Each finger of a robot's claw wears a bright ring, 400 a year in all, that dresses the painted casting and meets scuffs before the paint does. The finger is round and 35 mm across. Starting at the end of its bend, it runs straight for 42 mm to a cuff 38 mm across, and the ring belongs at the bend's end. It goes on over the straight part before the cuff is fitted. It carries no load beyond knocks and must not slip or rattle.

A plain ring, turned and parted off from 6061-T6, does this job, and the bare metal gives the bright look without paint that would chip.

The bore is 35.6 mm. A bore of 35.3 mm leaves 0.15 mm all round on a bare finger of exactly 35 mm, which is too little. The finger is an investment casting that can come out 0.2 mm over size, and paint of 0.08 mm a side brings it to 35.36 mm, so the largest fingers wouldn't enter. The wider bore leaves 0.12 mm all round on the largest painted finger and 0.32 mm on one cast 0.2 mm under size, which a gap-filling epoxy bridges. No screw has to enter the finger.

The outside is 39 mm, so the ring stands 2 mm proud of the finger and half a millimetre proud of the cuff, and takes scuffs ahead of the paint beside it. The wall is then 1.7 mm, stiff enough to stay round in the chuck. At 13 mm wide it covers less than a third of the straight part and weighs about 7 g. The outer edges have 0.5 mm chamfers, for hands.

The part in CadQuery (millimetres):

```python
"""Finger band."""

import cadquery as cq

LEAD_IN = 0.5
FINGER_D = 35
BAND_D = 39
BAND_WIDE = 13
BAND_GAP = 0.6    # the gap, on the diameter, takes the casting's tolerance, the paint and the glue

ring = (
    cq.Workplane("XY")
    .circle(BAND_D / 2)
    .extrude(BAND_WIDE)
    .edges("%CIRCLE")
    .chamfer(LEAD_IN)
    .faces(">Z")
    .workplane()
    .hole(FINGER_D + BAND_GAP)
)

result = ring
```
